Part: carrier for the emergency battery switch of a pallet stacker, under its hood. 120 a year.

Datum: the rear face of an upright aluminium panel, and the level of the switch's seat.

- The panel has two M5 threads, 36 mm below the seat and 18 mm to each side of the switch's centre line.
- The switch's axis is vertical, 153 mm behind the panel. Two M5 screws from above hold it, 36 mm ahead of and behind that axis. Its flange is 28 mm wide and its body 56 mm square.
- A 24 × 12 mm steel post, which steadies the hood, will be welded on top, 67 mm behind the panel.
- Someone hits the switch's knob with up to 250 N, straight down.
- Other units leave 80 mm of width on the panel, and 60 mm of height below the seat.

One angle does the job: a foot against the panel and a shelf under the switch. It is laser cut from S235 and folded once, and the post can be welded to it.

The blow sets the thickness. From the knob to the start of the bend is 143 mm, so 250 N gives 36 Nm. A shelf 64 mm wide and 5 mm thick sees 134 MPa. At 3 mm it would see over 370 MPa and bend. The width covers the 56 mm switch body and stays within the 80 mm free.

The foot is 53 mm high, with two Ø5.5 holes. Its lower edge lies 17 mm under the screws, so the blow pulls each with about 1.1 kN, which an M5 holds. The foot is weakest across its holes: 53 mm of width is left there to take 38 Nm, which makes 172 MPa, still under the 235 MPa at which S235 yields. The shelf reaches 201 mm back, 12 mm past the rear switch screw. That screw and its partner go into M5 threads in the shelf, so no nuts are needed underneath.

The part in build123d (millimetres):

```python
"""Isolator shelf, placed as in the truck: x points forward and z up.

The panel's rear face is at x = -413, the switch's seat at z = 748 and its centre line at y = -23.
"""

import math
from build123d import *

SIDES = (-1, 1)
AFT = (-1, 0, 0)
DOWN = (0, 0, -1)
ADD, CUT = Mode.ADD, Mode.SUBTRACT
FRONT_WALL, FRONT_WALL_T = -185, 12
WELL = 200
WELL_FRONT = FRONT_WALL - FRONT_WALL_T
BULKHEAD = WELL_FRONT - WELL
BULKHEAD_T = 10
BAY = BULKHEAD - BULKHEAD_T
KNOB_AT = (-566, -23)
SWITCH_Z = 748
SWITCH_SHELF_T = 5
PANEL_T = 6


def blend(points, radii, closed=False):
    """Straights and arcs through the corners, each rounded by its radius."""
    count, turns = len(points), []
    for k, (corner, r) in enumerate(zip(points, radii)):
        if not r or not closed and k in (0, count - 1):
            turns.append((corner, None, corner))
            continue
        a, b = (points[k - 1] - corner).normalized(), (points[(k + 1) % count] - corner).normalized()
        half = math.acos(a.dot(b)) / 2
        turns.append((corner + a * (r / math.tan(half)), corner + (a + b).normalized() * (r / math.sin(half) - r), corner + b * (r / math.tan(half))))
    edges = []
    for k, (start, middle, end) in enumerate(turns):
        if middle is not None:
            edges.append(Edge.make_three_point_arc(start, middle, end))
        following = turns[(k + 1) % count][0]
        if (closed or k < count - 1) and (following - end).length > 1e-6:
            edges.append(Edge.make_line(end, following))
    return Wire(edges)


def figure(corners):
    """A face from corners (u, v), or (u, v, radius)."""
    face = Face(blend([Vector(*c[:2]) for c in corners], [c[2] if len(c) > 2 else 0 for c in corners], True))
    return face if face.normal_at().Z > 0 else -face


def shifted(corners, gap):
    """An open run of corners, moved to its left by gap."""
    points = [Vector(*c[:2]) for c in corners]
    ways = [(b - a).normalized() for a, b in zip(points, points[1:])]
    moved = []
    for corner, point, a, b in zip(corners, points, [ways[0], *ways], [*ways, ways[-1]]):
        to = point + Vector(-a.Y - b.Y, a.X + b.X) * (gap / (1 + a.dot(b)))
        moved.append((to.X, to.Y, corner[2] - gap * math.copysign(1, a.cross(b).Z)) if len(corner) > 2 else (to.X, to.Y))
    return moved


def outline(*corners, mode=ADD):
    add(figure(corners), mode=mode)


def folded(corners, thickness):
    """The section of a folded sheet: one face runs through the corners, the metal lies to their left."""
    outline(*corners, *reversed(shifted(corners, thickness)))


def barrel(d, start, way, length, mode=ADD):
    add(Solid.make_cylinder(d / 2, length, Plane(start, z_dir=way)), mode=mode)


def bore(d, start, way, depth):
    barrel(d, start, way, depth, CUT)


SHELF_BOLTS = [(KNOB_AT[1] + s * 18, 712) for s in SIDES]
SWITCH_BOLTS = [(KNOB_AT[0] + s * 36, KNOB_AT[1]) for s in SIDES]

face, t = BAY - PANEL_T, SWITCH_SHELF_T
with BuildPart() as part:
    with BuildSketch(Plane.XZ.offset(-KNOB_AT[1])):
        folded([(face, 695), (face, SWITCH_Z, 2 * t), (KNOB_AT[0] - 48, SWITCH_Z)], t)
    extrude(amount=32, both=True)
    for y, z in SHELF_BOLTS:
        bore(5.5, (face, y, z), AFT, t)
    for x, y in SWITCH_BOLTS:
        bore(5, (x, y, SWITCH_Z), DOWN, t)

result = part.part
```
